Datum: middle of the cargo slot, x along the bolt's axis, shut position.
- Holds a drone's cargo by a ring of 5 mm wire in a 7 mm wide slot, and draws back to drop it.
- Runs in three polymer bushes, 6 mm bore: x = -9.5 to -3.5, 3.5 to 9.5 and 25.5 to 31.5.
- A link pulls it 14.5 mm toward +x. The link lies on a plane 1 mm below the axis; its 4 mm pin is an M3 shoulder screw at x = 37.
- An inductive sensor for steel, range 2 mm, faces the tip from x = -10 and must see it when shut.
- A servo case lies 5.6 mm above the axis from x = 56.7 on.
- Load: 98 N hanging, 1.45 kN in a hard landing; it opens under 98 N.
- Rain. 100 a year.

The sensor needs steel, the rain asks for stainless and the ring wears on one spot: 420 stainless, turned, with the stem hardened and ground.

The stem is 5.96 mm in 6 mm bushes. A hard landing bends it across the slot with 1,450 × 7 / 4 = 2,540 N mm, or 122 MPa.

Shut, the tip stands at x = -9. It fills 5.5 mm of the far bush and leaves 1 mm to the sensor. Drawn back, it ends 2 mm behind the slot's wall, so the ring falls free. A 0.8 mm chamfer leads it into the far bush again.

The rear is a 9 mm head. Drawn back, it ends at x = 56.5, just short of the servo case, and its top lies 1.1 mm lower than the case. A flat is milled on it at the link's plane, and the metal left there gives the pin's M3 thread 5.5 mm.

CAD program (FreeCAD, mm):

```python
"""Release bolt. The brief's x is z here, and its down is +x, where the link lies on the flat."""

import FreeCAD as App
import Part
from FreeCAD import Vector

JAW_X = (-22, 31.5)
BOLT_D, BOLT_TIP, BOLT_HEAD, BOLT_FLAT, BOLT_PIN = 6, -9, 9, 1, 37


def revolved(profile):
    """A round piece from the corners (radius, z) of its section."""
    points = [Vector(r, 0, z) for r, z in profile]
    face = Part.Face(Part.makePolygon(points + points[:1]))
    return face.revolve(Vector(0, 0, 0), Vector(0, 0, 1), 360)


BOLT_SHOULDER, BOLT_END = JAW_X[1] + 0.2, BOLT_PIN + 5
BOLT_OUTSIDE = [(BOLT_D / 2 - 0.82, BOLT_TIP), (BOLT_D / 2 - 0.02, BOLT_TIP + 0.8), (BOLT_D / 2 - 0.02, BOLT_SHOULDER), (BOLT_HEAD / 2, BOLT_SHOULDER), (BOLT_HEAD / 2, BOLT_END)]

bolt = revolved([(0, BOLT_TIP), *BOLT_OUTSIDE, (0, BOLT_END)])
bolt = bolt.cut(Part.makeBox(BOLT_HEAD, BOLT_HEAD, 2 * BOLT_HEAD, Vector(BOLT_FLAT, -BOLT_HEAD / 2, BOLT_SHOULDER + 0.8)))
bolt = bolt.cut(Part.makeCylinder(1.5, 2 * BOLT_HEAD, Vector(-BOLT_HEAD, 0, BOLT_PIN), Vector(1, 0, 0)))  # M3

result = bolt
Part.show(result)
```
